A small toothed-belt pulley is used three times in a robot's wrist drives.

- Belt: HTD 5M, 9 mm wide, running dry; 18 teeth.
- Shaft: 8 mm, with a 2 × 2 × 14 mm key that stands 0.8 mm out of it.
- Torque: 0.32 N·m rated, 0.96 N·m peak, reversing; up to 5,140 rpm.
- Room on the tightest shaft, from the motor's mounting face: from 5 to 27 mm along the shaft, 40 mm in diameter. The shaft ends at 25 mm, the key lies from 9 to 23 mm.
- The belt must not run off on either side.
- The pulley must stay in its place along the shaft; tools reach it only from the side.
- Light, as it starts and stops with the motor.

900 a year.

Low inertia and a small load point to aluminium 6061-T6. The key presses on the hub with 0.96 N·m / 4 mm = 240 N over about 0.8 × 12 mm, or 25 MPa, which aluminium bears.

The pulley is turned from bar. One flange, 33 × 1.5 mm, is part of it. The toothed rim is 27.5 mm in diameter and 10 mm wide, 1 mm more than the belt. Its far end stays open, so the 18 grooves can be milled without a second flange in the cutter's way. The belt's other guide is a separate ring, pressed on to the hub; for this the hub is 18.07 mm, slightly over the ring's bore.

The overall length of 19 mm covers the whole key and fits the room. An M3 set screw sits opposite the keyway, 2.8 mm from the hub's end, where it stays clear of a ring 2 mm thick and can be reached from the side.

The part in build123d (millimetres):

```python
"""Pulley. z = 0 is the outer face of its flange, and +z points to the shaft's end. On the tightest shaft this face stands 6 mm from the motor's mounting face."""

import math
from typing import NamedTuple
from build123d import *

class Ring(NamedTuple):
    """A circle of screws or pins."""
    circle: float
    count: int
    size: int
    length: int
    start: float = 0


class Key(NamedTuple):
    """A parallel key to DIN 6885."""
    side: float
    length: float
    sunk: float  # its depth in the shaft
    room: float  # the depth of the hub's keyway
    at: float  # its middle, from the shaft's end


class Motor(NamedTuple):
    """A servo motor: its flange lies at z = 0 and its shaft points along +z."""
    frame: float
    corners: float
    notch: float
    flange: float
    spigot: tuple  # diameter, height
    shaft: tuple  # diameter, length
    key: Key
    bolts: Ring
    ends: tuple  # where stator, brake and encoder end behind the flange
    socket: tuple  # power socket: across, behind the flange
    plug: tuple  # power plug: length, width, height
    seal: tuple  # oil seal in the spigot: bore, outside, width


class Holes(NamedTuple):
    """Like holes below the faces at places. kind: drill, eased (drilled, with its mouth chamfered), tap, ream, flat (a counterbore) or sink (a countersink)."""
    kind: str
    places: list
    d: float
    depth: float


LEAD_IN = 0.8
EDGE = 0.5
FINE_PITCH = {16: 1}
PITCH = {3: 0.5, 4: 0.7, 5: 0.8, 6: 1, 8: 1.25, 10: 1.5, 12: 1.75} | FINE_PITCH
CLEARANCE = {3: 3.4, 4: 4.5, 5: 5.5, 6: 6.6, 8: 9, 10: 11}
SUNK_HEAD = 2.24
SMALL_KEY = Key(2, 14, 1.2, 1, 9)
SHRUNK = 0.07
UP = Location()
FLIP = Rot(180, 0, 0)


def on(axis, height, way=1):
    """The face at a height along an axis, looking up (1) or down (-1) that axis."""
    return axis * Pos(0, 0, height) * (UP if way > 0 else FLIP)


def radial(axis, radius, angle, height):
    """A face that looks away from an axis."""
    return on(axis, height) * Rot(0, 0, angle) * Rot(0, 90, 0) * Pos(0, 0, radius)


def tapped(places, size, engaged):
    """Threads that go two pitches past the tips of their screws."""
    return Holes("tap", places, size, round(engaged + 2 * PITCH[size], 1))


SMALL_PLUG = (14, 11, 7)
MOTOR_100 = Motor(40, 54, 8, 5, (30, 2.5), (8, 25), SMALL_KEY, Ring(46, 2, 4, 12, 45), (58, 80, 97), (6.5, -50), SMALL_PLUG, (8, 18, 5))
SIDE = Plane.XZ.location  # x and z as seen from -y; its own z is -y
PULLEY_TEETH = 18
PULLEY_D = 27.5
PULLEY_GROOVE = (3.1, 2.2)
PULLEY_FLANGE = (33, 1.5)
PULLEY_WIDE = 10
PULLEY_HUB = (18, 19)


def outline(corners):
    """A polygon; a third number rounds that corner."""
    with BuildSketch() as sketch:
        Polygon(*[corner[:2] for corner in corners], align=None)
        for x, y, radius in (corner for corner in corners if len(corner) > 2):
            fillet(sketch.vertices().sort_by_distance((x, y, 0))[0], radius)
    face = sketch.face()
    return face if face.normal_at().Z > 0 else -face


def oblong(x0, x1, y0, y1, radius=0):
    return outline([(x, y, radius) if radius else (x, y) for x, y in ((x0, y0), (x1, y0), (x1, y1), (x0, y1))])


def pad(axis, face, start, end, taper=0, mode=Mode.ADD):
    """Extrudes a face along an axis from one height to another; a taper narrows it toward the end."""
    way = Plane(axis).z_dir * math.copysign(1, end - start)
    return extrude(on(axis, start) * face, abs(end - start), dir=way, taper=taper, mode=mode)


def cut(axis, face, start, end):
    return pad(axis, face, start, end, mode=Mode.SUBTRACT)


def turn(axis, corners, mode=Mode.ADD, arc=360):
    """Revolves (radius, height) corners about an axis."""
    return revolve(axis * SIDE * outline(corners), Axis(axis.position, Plane(axis).z_dir), arc, mode=mode)


def cutter(corners):
    return Solid.revolve(SIDE * outline(corners), 360, Axis.Z)


def drill_size(holes):
    """Diameter and depth of the drill that opens these holes."""
    if holes.kind == "tap":
        return round(holes.d - PITCH[holes.d] + 0.01, 1), round(holes.depth + 2 * PITCH[holes.d], 1)
    if holes.kind == "ream":
        return round(holes.d - (0.2 if holes.d <= 13 else 0.5), 1), holes.depth + 0.5
    return CLEARANCE[holes.d] if holes.kind == "sink" else holes.d, holes.depth


def hole_profile(holes):
    (d, depth), r = drill_size(holes), holes.d / 2
    head = SUNK_HEAD * r
    mouth = {"tap": [(r, 0), (r, -holes.depth), (d / 2, -holes.depth)], "ream": [(r, 0), (r, -holes.depth), (d / 2, -holes.depth)],
             "sink": [(head + 1, 1), (d / 2, d / 2 - head)], "eased": [(r + LEAD_IN, 0), (r, -LEAD_IN)]}.get(holes.kind, [(r, 0)])
    point = 0 if holes.kind == "flat" else 0.3 * d
    return [(0, mouth[0][1] + 0.5), (mouth[0][0], mouth[0][1] + 0.5), *mouth[holes.kind != "sink":], (d / 2, -depth), (0, -depth - point)]


def drill(*sets):
    tools = [(holes.places, cutter(hole_profile(holes))) for holes in sets]
    if tools:
        add([place * tool for places, tool in tools for place in places], clean=False, mode=Mode.SUBTRACT)


def stepped(steps, inside=False, edge=EDGE):
    """The (radius, height) line of (diameter, from, to) steps, with every outer edge broken."""
    line, way = [], 1 if inside else -1
    for k, (d, start, end) in enumerate(steps):
        r = d / 2
        first = k == 0 or way * (steps[k - 1][0] - d) > 2 * EDGE
        last = k == len(steps) - 1 or way * (steps[k + 1][0] - d) > 2 * EDGE
        line += [(r + way * edge, start), (r, start + edge)] if first else [(r, start)]
        line += [(r, end - edge), (r + way * edge, end)] if last else [(r, end)]
    return line


def spun(profile):
    """Revolves a turned piece's outside and inside lines about z."""
    outside, inside = profile
    turn(UP, [*outside, *inside[::-1]])


def inner(*steps):
    return stepped(steps, inside=True)


PULLEY_TOP = PULLEY_FLANGE[1] + PULLEY_WIDE
PULLEY = (stepped(((PULLEY_FLANGE[0], 0, PULLEY_FLANGE[1]), (PULLEY_D, PULLEY_FLANGE[1], PULLEY_TOP), (PULLEY_HUB[0] + SHRUNK, PULLEY_TOP, PULLEY_HUB[1]))), inner((MOTOR_100.shaft[0], 0, PULLEY_HUB[1])))


def set_screw_place(radius, height):
    """A set screw stands opposite the key, and holds its hub along the shaft."""
    return radial(UP, radius, 180, height)


PULLEY_SCREW = PULLEY_HUB[1] - 2.8
PULLEY_HOLES = [tapped([set_screw_place(PULLEY_HUB[0] / 2, PULLEY_SCREW)], 3, 5)]


def keyway(key, shaft, start, end):
    cut(UP, oblong(0, shaft / 2 + key.room, -key.side / 2, key.side / 2), start, end)


def belt_grooves(d, teeth):
    width, depth = PULLEY_GROOVE
    with BuildSketch() as grooves:
        with PolarLocations(d / 2, teeth):
            SlotOverall(2 * depth, width)
    return grooves.sketch


with BuildPart() as pulley:
    spun(PULLEY)
    cut(UP, belt_grooves(PULLEY_D, PULLEY_TEETH), PULLEY_FLANGE[1], PULLEY_TOP)
    keyway(SMALL_KEY, MOTOR_100.shaft[0], 0, PULLEY_HUB[1])
    drill(*PULLEY_HOLES)

result = pulley.part
```
